Two hard steel wires, each 1 mm thick, run straight and touching for 9.5 mm in the leg of a small walking robot. They need a piece that binds them together and gives a drive lever something to pull on. The lever ends in a hook of 1 mm wire bent to a 2 mm centre-line radius. It turns about an axis 2.5 mm inboard of the wires, square to them and parallel to the line joining their centres, and it bears 1.3 mm to one side of the point midway between them. Its pull reaches 8.7 N, mostly along the wires, and reverses at about 3 N. Thirty a year are needed, fitted on the bench before the lever is near, for dry indoor use.

Hard wire cannot be looped tightly enough to make its own eye, so the eye is on a separate sleeve. It is 0.6 mm brass, laser-cut, folded to an open trough, drilled and tinned. At assembly its wing is rolled over both wires and the sleeve is sweated full of solder, which brass takes easily.

The sleeve is 8 mm long and 3.2 × 2.2 mm outside. Its inside bends match the wires' 0.5 mm radius, and a 1.4 mm flap closes it. The average solder shear is low: 8.3 N along the wires over about 25 mm² is 0.3 MPa. The peak is far higher, because the pull is off centre. Acting 2.5 mm inboard, it tips the sleeve with 8.3 × 2.5 = 21 N mm. The soldered outer halves of the two wires have a second moment of 3.14 mm⁴ that way, so this adds 21 × 0.5 / 3.14 = 3.3 MPa. The 1.3 mm to one side makes 11 N mm on 17 mm⁴, and adds 11 × 0.5 / 17 = 0.3 MPa. Together that is about 4 MPa at worst; walking brings about 2 MPa. Soft solder shears at 25 MPa or more in a short pull, so the joint holds, but it creeps under a few MPa held for long, so the full pull must stay brief.

One wall runs on as a flag with a 1.2 mm hole. The hook's curve needs 1.03 mm to pass 0.6 mm of sheet, so it turns freely. Bearing pressure is 8.7 / (1 × 0.6) = 15 MPa, and 1.2 mm of brass remains round the hole.

The model, in FreeCAD:

```python
"""Knot. A strip round the leg's two wires, which run along z. It is made as an open trough, and the crimp rolls its wing on over them."""

import math
import FreeCAD as App
import Part
from FreeCAD import Vector

WIRE_D = 1
KNOT_L, KNOT_T, KNOT_WRAP = 8, 0.6, 180
KNOT_FLAP, KNEE_OFFSET, KNEE_HOLE, FLAG_R = 1.4, 2.5, 1.2, 1.8  # the flap that closes the sleeve, and the flag's outline
FLAG_Y = -WIRE_D - KNOT_T / 2
FLAG_ROOT = Vector(KNEE_OFFSET - WIRE_D, KNOT_L / 2, 0)  # from the knee's hole to where the flag leaves the sleeve
FLAG_ARC = 180 - math.degrees(math.atan2(FLAG_ROOT.y, FLAG_ROOT.x) + math.acos(FLAG_R / FLAG_ROOT.Length))
wrap_angle = KNOT_WRAP

middle = (WIRE_D + KNOT_T) / 2
inner, outer = middle - KNOT_T / 2, middle + KNOT_T / 2
corner = Vector(0, FLAG_Y + middle, -KNOT_L / 2)
wrap = corner + Vector(0, WIRE_D, 0)
flap = KNOT_FLAP + middle * math.radians(KNOT_WRAP - wrap_angle)


def polar(centre, radius, angle, along=0):
    """Point on an arc in XY, moved along the arc's tangent."""
    a = math.radians(angle)
    return centre + Vector(radius * math.cos(a) - along * math.sin(a), radius * math.sin(a) + along * math.cos(a), 0)


def line(start, end):
    return Part.LineSegment(start, end).toShape()


def arc(centre, radius, start, end):
    return Part.Arc(polar(centre, radius, start), polar(centre, radius, (start + end) / 2), polar(centre, radius, end)).toShape()


root_outer = Vector(-WIRE_D, FLAG_Y - KNOT_T / 2, -KNOT_L / 2)
root_inner = Vector(-WIRE_D, FLAG_Y + KNOT_T / 2, -KNOT_L / 2)
profile = Part.Wire([
    line(root_outer, polar(corner, outer, -90)),
    arc(corner, outer, -90, 0),
    line(polar(corner, outer, 0), polar(wrap, outer, 0)),
    arc(wrap, outer, 0, wrap_angle),
    line(polar(wrap, outer, wrap_angle), polar(wrap, outer, wrap_angle, flap)),
    line(polar(wrap, outer, wrap_angle, flap), polar(wrap, inner, wrap_angle, flap)),
    line(polar(wrap, inner, wrap_angle, flap), polar(wrap, inner, wrap_angle)),
    arc(wrap, inner, wrap_angle, 0),
    line(polar(wrap, inner, 0), polar(corner, inner, 0)),
    arc(corner, inner, 0, -90),
    line(polar(corner, inner, -90), root_inner),
    line(root_inner, root_outer),
])
sleeve = Part.Face(profile).extrude(Vector(0, 0, KNOT_L))

knee = Vector(-KNEE_OFFSET, FLAG_Y - KNOT_T / 2, 0)
tip_x = FLAG_R * math.cos(math.radians(FLAG_ARC))
tip_z = FLAG_R * math.sin(math.radians(FLAG_ARC))
tip_top = knee + Vector(-tip_x, 0, tip_z)
tip_bottom = knee + Vector(-tip_x, 0, -tip_z)
root_bottom = Vector(-WIRE_D, knee.y, -KNOT_L / 2)
root_top = Vector(-WIRE_D, knee.y, KNOT_L / 2)
outline = Part.Wire([
    Part.Arc(tip_top, knee + Vector(-FLAG_R, 0, 0), tip_bottom).toShape(),
    line(tip_bottom, root_bottom),
    line(root_bottom, root_top),
    line(root_top, tip_top),
])
flag = Part.Face(outline).extrude(Vector(0, KNOT_T, 0))
flag = flag.cut(Part.makeCylinder(KNEE_HOLE / 2, KNOT_T, knee, Vector(0, 1, 0)))

result = sleeve.fuse(flag).removeSplitter()
Part.show(result)
```
